- Keeps a gate's door shut both ways. One hand lifts it, with 5 N at most, and it falls shut by its own weight.
- Datum: a level front-to-back pivot axis through the gate's post, which is 20 mm deep and 30 mm wide, with 4.5 mm holes in both walls.
- Inside the post, a 17 mm long ferrule with a 4.1 mm bore takes whatever enters from front and back, and clamps it.
- The door's frame is a 15.9 mm tube. Its upright leg is 33 mm from the datum and its level top tube 12 mm above, joined by a bend of 60 mm radius.
- With the door open it hangs down and must pass the post's sides.
- Load: the door pushes 100 N forward or back.
- 30,000 a year.

A loop that straddles the door's corner blocks both directions with one piece. It is bent from 4 mm spring steel wire, because 100 N is estimated to bring it to 490 MPa, which mild wire wouldn't stand.

Two arms run 105 mm from the pivot and dip 17° past the corner's bend. They then rise 53 mm, and the closed end rests on the top tube, which is the stop.

The arms' axes are 38 mm apart at the pivot and 28 mm at the nose. That leaves 24 mm inside: 4 mm clear each side of the door's tube, and 2 mm each side of the post when the loop hangs.

The ends turn inward and stop 2 mm apart in the ferrule. To fit them, the arms are sprung open by 9 mm a side. Elbows have an 8 mm centre-line radius, and the ends are masked from the powder coat so that they turn freely.

The model, in CadQuery:

```python
"""Latch loop."""

import cadquery as cq
from math import cos, radians, sin

HEIGHT = 760
HOOP_D, HOOP_TOP = 15.9, 748
WIRE_D, WIRE_CHAMFER = 4, 0.5
PIVOT_DROP = 24
LATCH_ARM, LATCH_DIP, LATCH_RISE_ANGLE = 105, 17, 65
LATCH_R = 2 * WIRE_D  # spring wire takes no tighter elbow
LATCH_W, LATCH_NOSE_W = 38, 28  # over the arms' axes at the pivot and at the door; let fall, the nose clears the post by 2 a side
LATCH_GAP = 2  # between the wire's ends
PIVOT_Z = HEIGHT - PIVOT_DROP
LATCH_TOP = HOOP_TOP + (HOOP_D + WIRE_D) / 2 - PIVOT_Z  # the closed end lies on the hoop
LATCH_RISE = (LATCH_TOP + LATCH_ARM * sin(radians(LATCH_DIP))) / sin(radians(LATCH_RISE_ANGLE))


def latch_path():
    """Corners of the wire from its rear end to its front one; it pivots on the y axis."""
    dip, rise = radians(LATCH_DIP), radians(LATCH_RISE_ANGLE)
    elbow = cq.Vector(LATCH_ARM * cos(dip), LATCH_NOSE_W / 2, -LATCH_ARM * sin(dip))
    top = elbow + cq.Vector(LATCH_RISE * cos(rise), 0, LATCH_RISE * sin(rise))
    rear = [cq.Vector(0, LATCH_GAP / 2, 0), cq.Vector(0, LATCH_W / 2, 0), elbow, top]
    return rear + [cq.Vector(p.x, -p.y, p.z) for p in reversed(rear)]


path = latch_path()
latch = (
    cq.Workplane("ZX", origin=path[0].toTuple())
    .circle(WIRE_D / 2)
    .sweep(cq.Wire.makePolygon(path).fillet(LATCH_R))
    .faces("%PLANE")
    .edges()
    .chamfer(WIRE_CHAMFER)
)

result = latch
```
